Dust filters get changed by operators, so this part must hold a 6 mm foam sheet against the inside of a ventilated steel door and come off with two fingers. The vent field is 141 x 63 mm; take its centre and the door's inner face as datum.

Two steel catches stand on the door, 40.5 mm above and below the centre. Each has a window 6.8 mm wide, from 4.4 to 8.0 mm off the door, offset 8 mm sideways from the centre, in opposite directions on the two catches. There is 20 mm of depth before the controls behind. Air must pass freely, the material must not feed a fire, and the room reaches 40 C. We make 3,000 chassis a year with one each.

I mould it in one piece in flame-retardant ABS, clips included, so there is nothing loose to lose. The tray is 148 x 68 mm with 1.6 mm walls and covers the vent field all round. It opens toward the door, and six windows of 44 x 28 mm behind the foam let the air through.

A clip arm stands off each long wall, joined to it at one end only. The arm is 2.4 mm thick, and a 0.8 mm barb enters the catch's window 29 mm from the root. Bending it by 0.8 mm strains the root by 1.5 x 2.4 x 0.8 / 29², about 0.3%, which ABS takes again and again.

A 5 mm finger tab on each free end is pressed inward to let go. The arms have 3.8 mm of room before they meet the tray. The barbs sit 8 mm to opposite sides, to match the windows, and the tray's walls and the finger tabs have 1 degree of draft.

The part in CadQuery (millimetres):

```python
"""Door filter cover. A clip arm stands off each long wall. Its root locates the cover between the door's catches, and the tab on its free end is pressed to let go."""

import cadquery as cq

DRAFT = 1
PLASTIC, FOAM_T = 1.6, 6
DOOR_FILTER = (148, 68)
CLIP_L = 24
CLIP_OFF = 6.5
TRAY_H, CLIP_H, CLIP_T, CLIP_PAD = FOAM_T + PLASTIC, 3, 2.4, 0.3
BARB, BARB_X, BARB_W = 0.8, 8, 6
CLIP_OUT = DOOR_FILTER[1] / 2 + CLIP_OFF - CLIP_PAD


def filter_tray(size):
    """A tray for the foam, open at z = 0, with a lattice of six windows for a back."""
    l, w = size
    foam = cq.Workplane("XY").rect(l - 2 * PLASTIC, w - 2 * PLASTIC).extrude(FOAM_T, taper=DRAFT)
    pitch = ((l - 6) / 3, (w - 6) / 2)
    windows = (
        cq.Workplane("XY", origin=(0, 0, FOAM_T))
        .rarray(*pitch, 3, 2)
        .rect(pitch[0] - 3, pitch[1] - 3)
        .extrude(PLASTIC)
    )
    return cq.Workplane("XY").rect(l, w).extrude(TRAY_H, taper=DRAFT).cut(foam).cut(windows)


reach = CLIP_OUT + CLIP_PAD + BARB
barb = [(CLIP_OUT, TRAY_H - CLIP_H), (reach, TRAY_H - 0.6), (reach, TRAY_H), (CLIP_OUT, TRAY_H)]
root_y = DOOR_FILTER[1] / 2 - 1

clip = (
    cq.Workplane("XY", origin=(0, 0, TRAY_H - CLIP_H))
    .moveTo(-CLIP_L, CLIP_OUT - CLIP_T)
    .rect(2 * CLIP_L, CLIP_T, centered=False)
    .extrude(CLIP_H)
    .moveTo(BARB_X - 5.5, CLIP_OUT)
    .rect(11, CLIP_PAD, centered=False)
    .extrude(CLIP_H)  # bears on the catch
    .moveTo(-CLIP_L, root_y)
    .rect(3, CLIP_OUT - root_y, centered=False)
    .extrude(CLIP_H)
)
clip = clip.union(
    cq.Workplane("YZ", origin=(BARB_X - BARB_W / 2, 0, 0)).polyline(barb).close().extrude(BARB_W)
)
clip = clip.union(
    cq.Workplane("XY", origin=(CLIP_L - 4, CLIP_OUT - CLIP_T / 2, TRAY_H))
    .rect(8, CLIP_T)
    .extrude(5, taper=DRAFT)
)

result = (
    filter_tray(DOOR_FILTER)
    .union(clip)
    .union(clip.rotate((0, 0, 0), (0, 0, 1), 180))
)
```
